- Foot of a robot arm that weighs 1,330 kg in all and turns on a vertical axis. Datum: that axis and the floor; angles run anticlockwise from the rear.
- Floor: eight M24 anchors on a 920 circle, 10 degrees either side of the diagonals.
- Reducer: face at height 240, spigot 320 x 6, sixteen M16 on 260, screwed from below.
- A loose stop ring, bore 370, lies round the pedestal at height 207.
- Two buffers, 80 long with M8 studs, lie tangentially at radius 225, height 227. Their tips face each other at 171 and 243 degrees; each pushes with 90 kN.
- Sheet guard: inside diameter 796 from height 110; M6 at height 124, at 30 and 80 degrees either side of rear and front.
- Two boxes at height 110, centred 545 back and 108 either side; four M6 on 130 x 152.
- Earth screw: M8 at radius 411, 70 degrees. Bond screw in the motor box, the one toward 90 degrees: M6, 585 back and 53 aside.
- Zeroing post: 20 shank at radius 440, -47 degrees.
- Cable clamp: two M8, 64 apart, at radius 320, -60 degrees.
- Tilting moment 24 kN m, 43 in a crash. 800 a year.

The tilting moment has to get from a 260 mm screw circle out to anchors on 920. In a crash the worst anchor pulls 4 x 43 / (8 x 0.92) = 23 kN.

I choose ductile iron, sand cast: it is stiff, cheap by weight, and the buffers' blows call for a metal that is not brittle. One core forms the hollow, and a second the undercut between the rear shelf and the skirt, which widens by 44 mm below it.

The pedestal's wall runs on under the 15 mm deck as a hub. Eight ribs, 14 mm thick at their lower edge, lead from it to the skirt, four of them between the anchor pairs. Each anchor passes through a solid boss. The pedestal's top is 24 mm thick and open below for the reducer's screws.

Two drafted ribs on the deck back the buffers; their threads are square to the drafted faces. A shelf at the rear carries the boxes. Only the foot, the seats and the screw faces are milled. Eight 8 mm holes drain the deck.

The model, in FreeCAD:

```python
"""Base."""

import math
import FreeCAD as App
import Part
from FreeCAD import Vector

PITCH = {3: 0.5, 4: 0.7, 5: 0.8, 6: 1, 8: 1.25, 10: 1.5, 12: 1.75, 16: 2, 20: 2.5, 24: 3}
CLEAR = {3: 3.4, 4: 4.5, 5: 5.5, 6: 6.6, 8: 9, 10: 11, 12: 13.5, 16: 17.5, 24: 26}
LEAD_IN = 1
STOCK = 3
CENTRE = ((0, 0),)
X, Y, Z = Vector(1, 0, 0), Vector(0, 1, 0), Vector(0, 0, 1)


def holes(face, spots, d, depth, kind="through", point=140):
    """Like holes in a face. kind: through, blind reamed, tapped (blind) or tapped through."""
    r, core, drill_depth, thread = d / 2, d / 2, depth, []
    if kind == "tapped":
        core = tap_drill(d) / 2
        drill_depth = depth + 3 * PITCH[d]  # how deep the drill's full diameter goes
        thread = [(r, -depth), (core, -depth)]
    tip = core * math.tan(math.radians(90 - point / 2)) if kind in ("tapped", "blind reamed") else 0
    section = [(0, 0.5), (r, 0.5), *thread, (core, -drill_depth), (0, -drill_depth - tip)]
    return [turned(section, face * pos(u, v)) for u, v in spots]


def seat(floor, d, height, inner=0, fit=False, spots=CENTRE):
    """A round machined face or bore, cleared from its floor up to a height."""
    r = d / 2
    mouth = [(r, height - LEAD_IN), (r + LEAD_IN, height)] if fit else [(r, height)]  # H7, with a lead-in
    section = [(inner / 2, 0), (r, 0), *mouth, (inner / 2, height)]
    return [turned(section, floor * pos(u, v)) for u, v in spots]


def pocket(floor, length, width, corner, height):
    """A machined face or pocket with round corners, cleared from its floor up to a height."""
    return oblong(length, width, corner).extrude(Vector(0, 0, height)).transformed(floor.toMatrix())


def pos(x, y, z=0):
    return App.Placement(Vector(x, y, z), App.Rotation())


def turn(angle, axis=Z):
    return App.Placement(Vector(), App.Rotation(axis, angle))


def top(z, x=0, y=0):
    return pos(x, y, z)


def under(z, x=0, y=0):
    return pos(x, y, z) * turn(180, X)


def tap_drill(d):
    return round(d - PITCH[d] + 0.001, 1)


def along(face, angle):
    """The same face, with its x turned by an angle."""
    return face * turn(angle)


def polar(radius, angle, about=(0, 0)):
    return about[0] + radius * math.cos(math.radians(angle)), about[1] + radius * math.sin(math.radians(angle))


def radial(radius, angle, z):
    """A face that looks away from the z axis."""
    return App.Placement(Vector(*polar(radius, angle), z), App.Rotation(Z, Vector(*polar(1, angle), 0)))


def circle(d, count):
    return tuple(polar(d / 2, (k + 0.5) * 360 / count) for k in range(count))


def corners(length, width):
    return tuple((u * length / 2, v * width / 2) for u, v in ((1, 1), (-1, 1), (-1, -1), (1, -1)))


A1_LIMIT = 185
OVERRUN = 2  # degrees from a limit to its buffer

R1_CARRIER_D, R1_CARRIER_BOLTS = 320, circle(260, 16)
PILOT = 6  # depth of the spigots that centre the reducers
BASE_D, FOOT_Z, DECK_Z, A1_FACE = 1000, 40, 110, 240
GUARD_D = 796
BASE_SECTION = ((0, 249), (190, 249, 6), (194, DECK_Z, 16), (378, DECK_Z, 5), (381, 136), (401, 136), (403, 113), (432, 113, 12), (498, 44, 12), (BASE_D / 2, -STOCK), (0, -STOCK))
HUB_R, HUB_Z = 188, 15  # the pedestal's wall runs on under the deck as a hub for the ribs
BASE_HOLLOW = ((0, 260), (70, 260), (70, 213), (164, 213, 12), (172, HUB_Z, 4), (HUB_R, HUB_Z, 4), (HUB_R + 3, 95, 16), (424, 95, 14), (474, 42, 14), (476, -10), (0, -10))
BASE_RIB, BASE_RIB_Z, BASE_RIB_RISE = ((-12, 40, 0), (-6, 40, 0), (3, 7, 20), (300, 7, 0)), 21, 4  # half the plan of a rib's lower edge from the hub, its height there, degrees
BOX_X, BOX_Y = 545, 108
BOX_SIZE = (240, 190, 110)
BOX_BOLTS = corners(130, 152)
LUG_ANGLE = 27
LUG_X = (197, 292)
NOSE_X = 262
DRAG_SEAT_D = 368
DRAG_Z = 207
DRAG_RADII = (202, 248, LUG_X[1])
FINGER, SHOULDER_ANGLE = 70, 14
DRAG_TRAVEL = A1_LIMIT + OVERRUN - 180 + 2 * math.degrees(math.atan(FINGER / 2 / NOSE_X))
DRAG = turn(LUG_ANGLE + 180)
A1_PAD, A1_PAD_AT, RIB_DRAFT, RIB_BLEND = (40, 80, 8, 14), (225, 227), 1.5, 10  # diameter, height, stud, its length; radius, height
A1_RIBS = tuple((DRAG * turn(way * (SHOULDER_ANGLE + DRAG_TRAVEL)) * pos(0, way * (A1_PAD[1] + 0.5)), way) for way in (1, -1))
A1_GAUGE_ANGLE = -47
ZERO_POST_R = 440
ZERO_POST_SEAT = (20, 30)
CLAMP_BOLTS = ((0, -32), (0, 32))
DECK_CLAMP = along(top(DECK_Z, *polar(320, -60)), 30)
ANCHORS = tuple(polar(460, 90 * k + a) for k in range(4) for a in (35, 55))
GUARD_ANGLES, GUARD_SCREW_Z = (-80, -30, 30, 80), 124
GUARD_SCREWS = tuple(radial(GUARD_D / 2, half + a, GUARD_SCREW_Z) for half in (0, 180) for a in GUARD_ANGLES)
BOXES = (BOX_X, BOX_Y), (BOX_X, -BOX_Y)
BOND_AT = ((40, -55),)  # in the motor box
ZERO_POST_AT = top(DECK_Z, *polar(ZERO_POST_R, A1_GAUGE_ANGLE))


def counterclockwise(points):
    points = list(points)
    if sum(a[0] * b[1] - a[1] * b[0] for a, b in zip(points, points[1:] + points[:1])) < 0:
        points.reverse()
    return points


def rounded(points):
    """The edges of an outline, in order."""
    points = counterclockwise(points)
    spots, stations = [Vector(p[0], p[1], 0) for p in points], []
    for k, point in enumerate(points):
        here, radius = spots[k], point[2] if len(point) > 2 else 0
        if not radius:
            stations.append((here,))
            continue
        back, on = (spots[k - 1] - here).normalize(), (spots[(k + 1) % len(spots)] - here).normalize()
        half = back.getAngle(on) / 2
        reach = radius / math.tan(half)
        stations.append((here + back * reach, here + (back + on).normalize() * (radius / math.sin(half) - radius), here + on * reach))
    edges = []
    for station, following in zip(stations, stations[1:] + stations[:1]):
        if len(station) > 1:
            edges.append(Part.Arc(*station).toShape())
        edges.append(Part.makeLine(station[-1], following[0]))
    return edges


def outline(points):
    """A closed face through corners (u, v, radius); each corner is rounded by its radius."""
    return Part.Face(Part.Wire(rounded(points)))


def oblong(length, width, radius):
    return outline([(u, v, radius) for u, v in corners(length, width)])


def tapered(points, height, draft):
    """Raises an outline to a height; its sides lean inward by the draft."""
    points = counterclockwise(points)
    inset = height * math.tan(math.radians(draft))
    spots, upper = [Vector(p[0], p[1], 0) for p in points], []
    for k, point in enumerate(points):
        here, radius = spots[k], point[2] if len(point) > 2 else 0
        # inward normals of the sides before and after the corner
        a = Z.cross((here - spots[k - 1]).normalize())
        b = Z.cross((spots[(k + 1) % len(spots)] - here).normalize())
        corner = here + (a + b) * (inset / (1 + a.dot(b)))
        bend = 1 if a.cross(b).z > 0 else -1  # outer or inner corner
        upper.append((corner.x, corner.y, radius - bend * inset if radius else 0))

    low, high = rounded(points), rounded(upper)
    rise = Vector(0, 0, height)
    faces = [Part.Face(Part.Wire(low)), Part.Face(Part.Wire(high)).translated(rise)]
    for edge, over in zip(low, high):
        p, q = [v.Point for v in edge.Vertexes]
        s, t = [v.Point + rise for v in over.Vertexes]
        if isinstance(edge.Curve, Part.Circle):
            arc = edge.Curve
            faces.append(Part.makeLine(p, s).revolve(arc.Center, arc.Axis, math.degrees(edge.Length / arc.Radius)))
        else:
            faces.append(Part.Face(Part.makePolygon([p, q, t, s, p])))
    return Part.makeSolid(Part.makeShell(faces))


def turned(section, at=App.Placement()):
    """Revolves a section of (radius, height) about the normal of a plane."""
    face = outline(section).rotated(Vector(), X, 90)
    return face.revolve(Vector(), Z, 360).transformed(at.toMatrix())


def boss(face, d, depth, draft=0, edge=0):
    """A round boss that ends in a face, and widens by its draft toward its foot."""
    return turned(((0, 0), (d / 2, 0, edge), (d / 2 + depth * math.tan(math.radians(draft)), -depth), (0, -depth)), face)


def base_room():
    hollow = turned(BASE_HOLLOW)
    for x, y in ANCHORS:
        hollow = hollow.cut(boss(under(-11, x, y), 96, 120, draft=2))
    hollow = hollow.cut(boss(under(DECK_Z - 44, *polar(ZERO_POST_R, A1_GAUGE_ANGLE)), 44, 40, draft=3))
    plan = [(x, way * y, r) for way in (1, -1) for x, y, r in BASE_RIB[::way]]
    rib = tapered(plan, DECK_Z - BASE_RIB_Z, -2)
    rib = rib.transformed((pos(HUB_R, 0, BASE_RIB_Z) * turn(-BASE_RIB_RISE, Y)).toMatrix())
    return hollow.cut([rib.rotated(Vector(), Z, 45 * k) for k in range(8)])


def middle(edge):
    return edge.valueAt((edge.FirstParameter + edge.LastParameter) / 2)


def base_form():
    form = turned(BASE_SECTION)
    shelf = outline(((-108, -130), (-140, -210, 10), (130, -210, 20), (130, 210, 20), (-140, 210, 10), (-108, 130)))  # shelf for the two boxes
    form = form.fuse(shelf.extrude(Vector(0, 0, 20 + STOCK - 0.5)).translated(Vector(BOX_X - 8, 0, DECK_Z - 20)))
    for x, y in ANCHORS:
        form = form.cut(boss(under(FOOT_Z + STOCK, x, y), 62, 80, draft=2, edge=3))
    form = form.fuse(boss(ZERO_POST_AT * pos(0, 0, STOCK + 0.5), 44, 36, draft=3))
    foot = (A1_PAD_AT[1] - DECK_Z + 1) * math.tan(math.radians(RIB_DRAFT))
    for at, way in A1_RIBS:
        plan = ((165, -way * foot), (249, -way * foot, 6), (207, way * 66, 12), (110, way * 66))
        rib = tapered(plan, A1_PAD_AT[1] + A1_PAD[0] / 2 - DECK_Z + 1, RIB_DRAFT)
        rib = rib.transformed((at * pos(0, 0, DECK_Z - 1)).toMatrix())
        form = form.fuse(rib)
        # the rib's foot, where it meets the deck and the pedestal
        edges = [e for e in form.Edges if middle(e).z < DECK_Z + RIB_BLEND and rib.distToShape(Part.Vertex(middle(e)))[0] < 0.001]
        form = form.makeFillet(RIB_BLEND, edges)
    return form


BASE_SEATS = [
    *seat(under(0), BASE_D + 10, STOCK + 1, 820),  # foot
    *seat(under(A1_FACE - 24), 296, STOCK + 1, 224),  # screw face
    *seat(top(DRAG_Z), 2 * DRAG_RADII[0] + 8, A1_FACE + PILOT + STOCK + 1 - DRAG_Z, DRAG_SEAT_D),  # drag ring seat
    *seat(top(A1_FACE + PILOT), 380, STOCK + 1, 130),  # pedestal
    *seat(top(A1_FACE), R1_CARRIER_D, PILOT, 130, fit=True),  # A1 pilot
    *seat(top(DECK_Z), GUARD_D + 48, 28, GUARD_D),  # guard rim
    pocket(top(DECK_Z, BOX_X), BOX_SIZE[0] + 36, 450, 12, STOCK + 1),  # box shelf
    *seat(top(FOOT_Z), 52, STOCK + 1, spots=ANCHORS),  # anchor faces
    *seat(top(-0.5), CLEAR[24], FOOT_Z + 0.5, spots=ANCHORS),  # anchor holes M24
    *seat(ZERO_POST_AT, 52, STOCK + 1),  # zeroing post
]

BASE_HOLES = [
    *holes(under(A1_FACE - 24), R1_CARRIER_BOLTS, CLEAR[16], 24),  # A1 carrier
    *holes(top(DECK_Z), circle(560, 8), 8, 15),  # drains
    *holes(top(DECK_Z), (polar(411, 70),), 8, 15, "tapped through"),  # earth
    *holes(ZERO_POST_AT, CENTRE, *ZERO_POST_SEAT, "blind reamed", point=118),  # zeroing post
    *holes(top(DECK_Z, *BOXES[0]), BOND_AT, 6, 14, "tapped"),  # bond
    *holes(DECK_CLAMP, CLAMP_BOLTS, 8, 16, "tapped through"),  # hose clamp
]
for at, way in A1_RIBS:  # stop pads
    face = at * pos(A1_PAD_AT[0], 0, A1_PAD_AT[1]) * turn(way * (90 - RIB_DRAFT), X)
    BASE_HOLES += holes(face, CENTRE, A1_PAD[2], A1_PAD[3] + 3, "tapped")
for spot in BOXES:
    BASE_HOLES += holes(top(DECK_Z, *spot), BOX_BOLTS, 6, 12, "tapped")
for face in GUARD_SCREWS:
    BASE_HOLES += holes(face, CENTRE, 6, 11, "tapped")

base = base_form().cut(base_room())
base = base.cut(BASE_SEATS)
base = base.cut(BASE_HOLES)

result = base
Part.show(result)
```
